Between the drive and the speed governor of a toy's clockwork, one step-up gear turns freely on a fixed 1.2 mm pin, between faces 4.15 mm apart. Counting heights from the lower face, it is driven by a 30-tooth acetal gear, module 0.5, profile shift -0.3, 10 mm away and 0.9 to 2.5 mm up; it drives a 10-tooth acetal pinion, module 0.4, shift +0.3, 9.6 mm away and 1.55 to 4.0 mm up. Below that pinion, up to 1.55 mm, is a star wheel of 6 mm radius, and a swinging weight comes within 3.4 mm of the pin's axis at up to 2.45 mm. All teeth have a 20 degree pressure angle; the gear takes up to 5 mN m at about 180 rpm with a little grease, and 200,000 are made a year.

The distances settle the teeth. At 10 mm from a 30-tooth gear of module 0.5 there is room for 10 teeth, and at 9.6 mm from a 10-tooth pinion of module 0.4 there is room for 38. Shifts of +0.3 on the small set and -0.3 on the large one keep those distances, and the plus shift thickens the roots of the 10 teeth.

The two sets are one nylon moulding, since nylon runs well against acetal. The small set lies below, 2.65 mm high, and its 3.15 mm tip radius clears the star wheel. The large set is 1.2 mm thick at the very top, so the weight passes 0.35 mm beneath it. The drive puts 5 mN m / 2.5 mm = 2 N on a small tooth, roughly 8 MPa at its root.

The bore is 1.3 mm, with a lead-in at its foot. End play is only 0.15 mm at each face, so the three gates are sunk in dimples 0.3 mm deep.

The model, in build123d:

```python
"""Governor gear. The pin's axis is z; the lower face, from which the brief counts heights, lies at z = 10.4."""

from math import acos, cos, degrees, pi, radians, sin, tan
from build123d import *

SIDES = (1, -1)
SHAFT_CHAMFER = 0.2
PRESS = 0.05
LEAD_IN = 0.3
MODULE, FINE_MODULE = 0.5, 0.4  # the fine teeth are those from the governor gear to the star wheel
PRESSURE_ANGLE, BACKLASH, ADDENDUM, DEDENDUM, SHIFT = 20, 0.1, 1, 1.25, 0.3
RIM_TEETH, GOVERNOR_TEETH, PINION_TEETH = 30, 38, 10
PIN_HOLE = 1.3
END_PLAY = 0.15
TRAIN_Z, TRAIN_TOP = 10.4, 14.55  # the governor runs between these faces
GEAR_T = 1.2
GEAR_FOOT, GEAR_TOP = TRAIN_Z + END_PLAY, TRAIN_TOP - END_PLAY
GOVERNOR_WHEEL_Z = GEAR_TOP - GEAR_T
GATE_R = 3.2
GATES, DIMPLE_D, DIMPLE_DEPTH = 3, 1.1, 0.3  # the gates' pips lie sunk in dimples


def polar(r, angle, centre=(0, 0)):
    return centre[0] + r * cos(radians(angle)), centre[1] + r * sin(radians(angle))


def level(z):
    return Plane.XY.offset(z)


def discs(places, d, z):
    with BuildSketch(level(z)) as sketch:
        with Locations(*places):
            Circle(d / 2)
    return sketch.sketch


def half_tooth(teeth, r, shift=0, module=MODULE):
    """Half the angle, in degrees, that an involute tooth takes at radius r."""
    involute = lambda a: tan(a) - a
    alpha, pitch_r = radians(PRESSURE_ANGLE), module * teeth / 2
    thinning = {PINION_TEETH: 0, RIM_TEETH: BACKLASH, GOVERNOR_TEETH: BACKLASH}.get(teeth, BACKLASH / 2)  # the smallest pinions keep their tip lands
    thick = module * (pi / 2 + 2 * shift * tan(alpha)) - thinning
    return degrees(thick / 2 / pitch_r + involute(alpha) - involute(acos(min(1, pitch_r * cos(alpha) / r))))


def tip_r(teeth, shift=0, module=MODULE):
    return module * (teeth / 2 + shift + ADDENDUM)


def gear_section(teeth, z, shift=0, module=MODULE):
    """An involute spur gear with a tooth on +x."""
    pitch_r = module * teeth / 2
    root, tip = pitch_r + module * (shift - DEDENDUM), tip_r(teeth, shift, module)
    start = max(root, pitch_r * cos(radians(PRESSURE_ANGLE)))
    flank = [(r, half_tooth(teeth, r, shift, module)) for r in (start, (start + tip) / 2, tip)]
    with BuildLine() as tooth:
        for way in SIDES:
            ThreePointArc(*[polar(r, way * a) for r, a in flank])
            if start > root:
                Line(polar(root, way * flank[0][1]), polar(start, way * flank[0][1]))
        Line(polar(tip, -flank[2][1]), polar(tip, flank[2][1]))
        Line(polar(root, flank[0][1]), polar(root, 360 / teeth - flank[0][1]))
    with BuildSketch(level(z)) as sketch:
        make_face([edge.rotate(Axis.Z, 360 * k / teeth) for k in range(teeth) for edge in tooth.edges()])
    return sketch.sketch


def turned(points):
    """An upright section of (radius, z), to revolve about z or to draw out as a rib."""
    with BuildSketch(Plane.XZ) as sketch:
        Polygon(*points, align=None)
    return sketch.sketch


def pressed_bore(shaft_d, mouth_z, end_z, press=PRESS):
    """Cuts the bore for a knurled shaft along z, with a lead-in at its mouth."""
    r, lead = (shaft_d - press) / 2, SHAFT_CHAMFER if end_z > mouth_z else -SHAFT_CHAMFER
    revolve(turned([(0, mouth_z), (r + SHAFT_CHAMFER, mouth_z), (r, mouth_z + lead), (r, end_z), (0, end_z)]), Axis.Z, mode=Mode.SUBTRACT)


def running_bore(d, foot_z, top_z):
    """Cuts a bore along z with a lead-in at its foot."""
    pressed_bore(d, foot_z, top_z, 0)


def ease(r, z, way, size=LEAD_IN):
    """Chamfers whatever reaches radius r on the face at height z, which looks up (way 1) or down (way -1)."""
    revolve(turned([(r - size, z), (r + size, z), (r + size, z - 2 * way * size)]), Axis.Z, mode=Mode.SUBTRACT)


def gate_places(r, count=GATES):
    return [polar(r, 180 + 360 * k / count) for k in range(count)]


def gate_dimples(r, z, way, count=GATES):
    """Sinks the gates below the face at height z, which looks up (way 1) or down (way -1)."""
    extrude(discs(gate_places(r, count), DIMPLE_D, z), -way * DIMPLE_DEPTH, taper=15, mode=Mode.SUBTRACT)


with BuildPart() as gear:
    extrude(gear_section(PINION_TEETH, GEAR_FOOT, SHIFT), GOVERNOR_WHEEL_Z - GEAR_FOOT, dir=(0, 0, 1))
    ease(tip_r(PINION_TEETH, SHIFT), GEAR_FOOT, -1)
    extrude(gear_section(GOVERNOR_TEETH, GOVERNOR_WHEEL_Z, -SHIFT, FINE_MODULE), GEAR_T, dir=(0, 0, 1))
    running_bore(PIN_HOLE, GEAR_FOOT, GEAR_TOP)
    gate_dimples(GATE_R, GEAR_TOP, 1)

result = gear.part
```
